Please design the right rear upright of a welded stainless cabinet frame. Heights are from the floor. It stands on a pad at 112 mm and ends under the top skin at 1,859 mm. Rails 30 mm square are welded to its front and inner faces, the rear cross rails centred at 127, 502, 1,040, 1,580 and 1,844 mm. The rails end 190.5 mm from the cabinet's middle, and the side skin's inner face lies at 220.5 mm.

M5 screws hold the panels on the centre line of two faces, and the panels must lie flat:

- back: 150, 330, 390, 860, 1,330, 1,410, 1,545, 1,620 and 1,815 mm
- right: 170, 580, 950, 1,390 and 1,800 mm

The cabinet weighs up to 250 kg and may rock on two diagonal feet. Deionised water may drip on the post. We need 150 a year.

The rails and the skin leave exactly 30 mm, so the post is 30 × 30 square tube, sawn to 1,747 mm. It is 304, which welds to the other stainless members and needs no paint where water drips.

Half of 250 kg is 1,230 N. On the tube's 311 mm² that is 4 MPa, so strength doesn't set the wall. The screws do. Tapped straight into a 3 mm wall, M5 would get fewer than four threads, so each of the 14 places takes a blind rivet nut in a 7 mm hole.

The panels must lie flat, so the nuts have countersunk heads, and each hole is sunk 1.5 mm deep to 10 mm across. A 3 mm wall keeps 1.5 mm of straight hole below that; a 2 mm wall would keep only 0.5 mm. The holes go through one wall only, nine at the back and five on the right.

The model, in FreeCAD:

```python
"""Right rear post. z = 0 at its foot, 112 mm above the floor."""

import FreeCAD as App
import Part
from FreeCAD import Vector

SEAMS = (100, 496, 1034, 1588, 1867)  # edges of the four front panels, from the floor
SKIN_T = 8
PANEL_SCREW_Z = ((144, 445), (547, 983), (1085, 1537), (1613, 1840))
TUBE = 30
TUBE_WALL = 3
TUBE_R = 4
CASTOR_PAD = (80, 215, 12)
FRAME_Z = (SEAMS[0] + CASTOR_PAD[2], SEAMS[4] - SKIN_T)
SIDE_SCREW_Z = (170, 580, 950, 1390, 1800)
REAR_SCREW_Z = ((150, 330), (390, 860, 1330), (1410, 1545), (1620, 1815))
RIGHT = Vector(1, 0, 0)
BACK = Vector(0, 1, 0)
FRONT = Vector(0, -1, 0)
RIVET_NUT = {5: (7, 10.5, 5.5), 6: (9, 13.5, 6.5)}  # hole, length as set, length of thread
RIVET_HEAD = 1.5  # depth of their countersunk heads


def rounded_bar(width, radius, length):
    """Square bar along z with rounded long edges."""
    bar = Part.makeBox(width, width, length, Vector(-width / 2, -width / 2, 0))
    return bar.makeFillet(radius, [e for e in bar.Edges if e.BoundBox.ZLength > length / 2])


def frame_tube(length, nuts=()):
    """Square tube along z, with seats for rivet nuts (z, outward way, thread) in one wall."""
    member = rounded_bar(TUBE, TUBE_R, length)
    member = member.cut(rounded_bar(TUBE - 2 * TUBE_WALL, TUBE_R - TUBE_WALL, length))
    for z, way, size in nuts:
        hole = RIVET_NUT[size][0]
        head_r = hole / 2 + RIVET_HEAD
        inward = way * -1
        seat = Vector(0, 0, z) + way * (TUBE / 2)
        member = member.cut(Part.makeCylinder(hole / 2, TUBE / 2, seat, inward))
        member = member.cut(Part.makeCone(head_r, 0, head_r, seat, inward))  # 90 degrees
    return member


end = BACK
side = RIGHT

levels, thread = (PANEL_SCREW_Z, 6) if end == FRONT else (REAR_SCREW_Z, 5)
nuts = [(z, end, thread) for panel in levels for z in panel] + [(z, side, 5) for z in SIDE_SCREW_Z]

result = frame_tube(FRAME_Z[1] - FRAME_Z[0], nuts=[(z - FRAME_Z[0], way, size) for z, way, size in nuts])
Part.show(result)
```
